This part links hip and knee in a small walking robot. Datum: the hip centre; x sideways, y back, z up.

Hip: two 20 mm discs face outward at x = ±19.5. Each has an 8 mm recess and four M2-size holes on a 14 mm circle, at 18°, 108°, 198° and 288° from +y towards +z. One drives, 3.4 N·m at stall; the other idles. Screw heads are 4 mm wide, 1.6 high. Above the hip, everything must stay within 23 mm of the fore-aft axis. The drive between the discs sweeps a radius of 41 mm about x.

Knee: its drive's holder has a flat front at y = -10.5 with M2.5 threads at (x, z) = (±11, -78) and (0, -89). From both sides a driver must reach 4 mm screw heads at (y, z) = (-0.3, -75.4) and (-4.7, -95.4). The lower leg turns about (29.5, -92.5); stay 15 mm clear of that axis.

2,000 a year, indoors.

Two cheeks must meet the hip discs, and a front wall the knee holder. That is a channel open at the back, folded from 1.5 mm aluminium 5052-H32 with 39 mm between the cheeks.

The front wall starts at z = -43. Its inner edge is then 44 mm from the hip axis, clear of the 41 mm sweep.

The cheeks rise less than 6 mm above the axis. A full 11 mm round would reach √(21² + 11²) = 23.7 mm from the fore-aft axis, beyond the 23 allowed. The screw at 108° is left out for the same reason: its head would reach 24.2 mm. The centroid of the other three lies 7 / 3 = 2.33 mm off the axis, so they share the stall torque unequally. The two opposite screws are 7.38 mm from that centroid, the third 4.67 mm. The two carry the most, 3,400 x 7.38 / (2 x 7.38² + 4.67²) = 192 N each, or 192 / (2 x 1.5) = 64 MPa in bearing.

A 4.4 mm hole and a slot in each cheek let the driver through to the knee drive's screws. The cheeks end 19 mm or more from the knee axis. At the bottom the front wall turns back as a 31 mm wide lip.

The part in FreeCAD (millimetres):

```python
"""Thigh."""

import FreeCAD as App
import Part
from FreeCAD import Vector
from math import cos, radians, sin, tan

X, Y, Z = Vector(1, 0, 0), Vector(0, 1, 0), Vector(0, 0, 1)
BOTH = (-1, 1)
T = 1.5
R = T
M2_CLEAR = 2.2
M25_FREE = 2.9
HORN_PCD = 14
HORN_EYE = 8
FORK = 19.5
MAIN_ROWS = (8.3, 32.75)
MAIN_HOLE_Y = 10.25
KNEE, KNEE_SLANT = (29.5, -92.5), 12.5  # knee axis in the thigh (y, z), and the slope of its servo
HIP_CLOCK = 18
THIGH_WEB, THIGH_TOP, THIGH_END = -12, -43, -95.7
KNEE_SCREWS = [(-11, -78), (11, -78), (0, -89)]


def at_x(x):
    """Placement (y, z) of a wall from x to x + T."""
    return App.Placement(Vector(x, 0, 0), App.Rotation(Y, Z, X, "ZXY"))


def at_y(y, t=T):
    """Placement (x, z) of a wall from y to y + t."""
    return App.Placement(Vector(0, y + t, 0), App.Rotation(X, Z, Y * -1, "ZXY"))


def left_and_right(x, t=T):
    """The two walls whose inner faces lie at -x and x."""
    return at_x(-x - t), at_x(x)


def outline(points):
    """The face of a polygon of corners (u, v) or (u, v, radius)."""
    corners, ends, edges = [Vector(p[0], p[1], 0) for p in points], [], []
    for k, (point, here) in enumerate(zip(points, corners)):
        back, on = (corners[k - 1] - here).normalize(), (corners[(k + 1) % len(corners)] - here).normalize()
        radius, half = point[2] if len(point) > 2 else 0, back.getAngle(on) / 2
        middle = here
        if radius:
            middle = here + (back + on).normalize() * (radius * (1 / sin(half) - 1))
        ends.append((here + back * (radius / tan(half)), middle, here + on * (radius / tan(half))))
    for k, (start, middle, end) in enumerate(ends):
        edges.append(Part.LineSegment(ends[k - 1][2], start).toShape())
        if len(points[k]) > 2:
            edges.append(Part.Arc(start, middle, end).toShape())
    return Part.Face(Part.Wire(edges))


def mirrored(points):
    """The whole outline from its half at positive u."""
    return [*points, *[(-p[0], *p[1:]) for p in reversed(points) if p[0]]]


def holes(d, *centres):
    """Cutters for round holes in a flat wall."""
    return [Part.makeCylinder(d / 2, T + 2, Vector(u, v, -1)) for u, v in centres]


def slot(a, b, width):
    """Cutter for a round-ended slot between the centres a and b."""
    a, b = Vector(a[0], a[1], -1), Vector(b[0], b[1], -1)
    tip = (b - a).normalize() * (width / 2)
    side = Z.cross(tip)
    edges = [
        Part.LineSegment(a - side, b - side),
        Part.Arc(b - side, b + tip, b + side),
        Part.LineSegment(b + side, a + side),
        Part.Arc(a + side, a - tip, a - side),
    ]
    return Part.Face(Part.Wire([e.toShape() for e in edges])).extrude(Z * (T + 2))


def horn_circle(turn=0):
    return [(HORN_PCD / 2 * cos(radians(turn + a)), HORN_PCD / 2 * sin(radians(turn + a))) for a in (0, 90, 180, 270)]


def fold(at, run, rise, length, angle=90, t=T):
    """Makes a bend. It starts at the point `at` of the inner face, where the wall ends in the direction `run`, and turns toward `rise`.
    Gives the bend and the placement of the wall that follows: u along the bend, v onward from its end."""
    along = run.cross(rise)
    corners = [at + along * (s * length / 2) - rise * h for s, h in ((-1, 0), (1, 0), (1, t), (-1, t))]
    section = Part.Face(Part.makePolygon(corners + corners[:1]))
    bend = section.revolve(at + rise * t, along, angle)
    c, s = cos(radians(angle)), sin(radians(angle))
    turned = App.Rotation(along * -1, run * c + rise * s, run * s - rise * c, "ZXY")
    return bend, App.Placement(at + run * (t * s) + rise * (t * (1 - c)), turned)


def knee_point(along, across):
    """A point (y, z) of the thigh, from the knee servo's own x and y."""
    c, s = cos(radians(KNEE_SLANT)), sin(radians(KNEE_SLANT))
    return KNEE[0] - along * c + across * s, KNEE[1] + along * s + across * c


flat, root, lip = FORK - R, THIGH_WEB + T + R, 15.5
upper, lower = knee_point(MAIN_ROWS[1], MAIN_HOLE_Y), knee_point(MAIN_ROWS[1], -MAIN_HOLE_Y)

web = outline([(-flat, THIGH_END), (flat, THIGH_END), (flat, THIGH_TOP), (-flat, THIGH_TOP)]).extrude(Z * T)
web = web.cut([slot((-7.8, z), (7.8, z), 7) for z in (-53.4, -66.3)] + holes(M25_FREE, *KNEE_SCREWS))
thigh = web.transformed(at_y(THIGH_WEB).toMatrix())

parts = []
for s in BOTH:
    bend, _ = fold(Vector(s * flat, THIGH_WEB + T, (THIGH_TOP + THIGH_END) / 2), X * s, Y, THIGH_TOP - THIGH_END)
    parts.append(bend)

side = outline([(root, THIGH_TOP + 1.5, 1), (-7, -38, 3), (-10, 0, 1.5), (8, 6, 2), (14.5, 1.5, 3), (24.5, -23.5), (22.8, -26), (31.8, -46.5, 8), (26.5, -71.5, 6),
                (14, -79), (9, -86, 8), (5, -99.5, 1), (root, THIGH_END - 1)]).extrude(Z * T)
side = side.cut([
    *holes(HORN_EYE, (0, 0)),
    *holes(M2_CLEAR, *[p for k, p in enumerate(horn_circle(HIP_CLOCK)) if k != 1]),
    slot((24.5, -47.5), (19.3, -68.5), 4),
    *holes(3, (-1.5, -50), (13, -53.3)),
    *holes(4.4, upper),  # the driver reaches the knee servo's far screws through these
    slot(lower, (lower[0], lower[1] - 5), 4.4),
])
parts += [side.transformed(place.toMatrix()) for place in left_and_right(FORK)]

bend, place = fold(Vector(0, THIGH_WEB + T, THIGH_END), Z * -1, Y, 2 * lip, 90 - KNEE_SLANT)
flap = outline(mirrored([(lip, 0), (lip, 8), (lip - 3, 14, 1.5)])).extrude(Z * T)
parts += [bend, flap.transformed(place.toMatrix())]

result = thigh.multiFuse(parts).removeSplitter()
Part.show(result)
```
